Pupils look through this ring into the air chamber of a small hot-air engine, where a foam disc of 68 mm moves up and down. Heights are from the lower plate, radii from the chamber's centre.

- It stands between two flat plates, 20 mm apart. The lower one reaches 85 °C, and little heat may pass to the upper.
- An O-ring of 73 × 1.5 mm seals each end against its plate, squeezed by 15 to 25%.
- Six posts, 3.2 mm thick on an 83 mm circle, surround it. Nothing else locates it.
- Even when it rests against the posts, it must stay 1 mm clear of the foam, and must not touch a nut that reaches out to 35.1 mm radius at heights of 18 to 20 mm.
- The air inside swings by 0.05 bar.
- Yearly need: 20,000.

Clear polycarbonate stands 85 °C and insulates well, and 20,000 a year pays for a mould.

The ring is 78 mm outside, 0.9 mm short of each post, so it can shift by about 1 mm at most. With a 2.5 mm wall, the bore is 73 mm at the bottom and 72.5 at the top. Shifted fully, the ring still clears the foam by 1.2 mm and the nut by a little over 0.1. A 3 mm wall would touch the nut.

Each end has a 1 mm lip of 74.5 mm diameter, over which the O-ring is stretched by 2%. The ring is 19.6 mm high, so 0.2 mm stays free at each plate and the cord has 1.2 mm of room: a squeeze of 20%.

For the mould, the inner and outer faces both lean inward by 0.75° toward the top. The wall stays even, and core and cavity draw off opposite ways. Fillets of 0.5 mm ease the corners between lip and shoulder.

The part in FreeCAD (millimetres):

```python
"""Chamber ring. An O-ring 73 x 1.5 is stretched over the lip at each end, and the shoulder presses it on the plate.

z = 0 is the ring's lower end, 0.2 above the lower plate.
"""

from math import radians, sqrt, tan
import FreeCAD as App
import Part
from FreeCAD import Vector

SEAL_BORE = 74.5
POST_H = 20
RING_D, RING_WALL = 78, 2.5
RING_DRAFT, RING_FILLET = 0.75, 0.5  # for the mould
RING_GAP, SEAL_ROOM = 0.2, 1.2  # the seals are squeezed by a fifth
RING_H, RING_LIP = POST_H - 2 * RING_GAP, SEAL_ROOM - RING_GAP

lean, outer, inner, lip = tan(radians(RING_DRAFT)), RING_D / 2, RING_D / 2 - RING_WALL, SEAL_BORE / 2
shoulder = RING_H - RING_LIP
bend = RING_FILLET * (1 - sqrt(0.5))  # from the sharp corner to the middle of the fillet, along x and z

lower_arc = Part.Arc(
    Vector(lip, 0, RING_LIP - RING_FILLET),
    Vector(lip + bend, 0, RING_LIP - bend),
    Vector(lip + RING_FILLET, 0, RING_LIP),
)
upper_arc = Part.Arc(
    Vector(lip + RING_FILLET, 0, shoulder),
    Vector(lip + bend, 0, shoulder + bend),
    Vector(lip, 0, shoulder + RING_FILLET),
)
outside = Part.makePolygon([
    Vector(lip + RING_FILLET, 0, RING_LIP),
    Vector(outer, 0, RING_LIP),
    Vector(outer - lean * (shoulder - RING_LIP), 0, shoulder),
    Vector(lip + RING_FILLET, 0, shoulder),
])
inside = Part.makePolygon([
    Vector(lip, 0, shoulder + RING_FILLET),
    Vector(lip, 0, RING_H),
    Vector(inner - lean * RING_H, 0, RING_H),
    Vector(inner, 0, 0),
    Vector(lip, 0, 0),
    Vector(lip, 0, RING_LIP - RING_FILLET),
])
profile = Part.Wire([lower_arc.toShape()] + outside.Edges + [upper_arc.toShape()] + inside.Edges)
ring = Part.Face(profile).revolve(Vector(0, 0, 0), Vector(0, 0, 1), 360)

result = ring
Part.show(result)
```
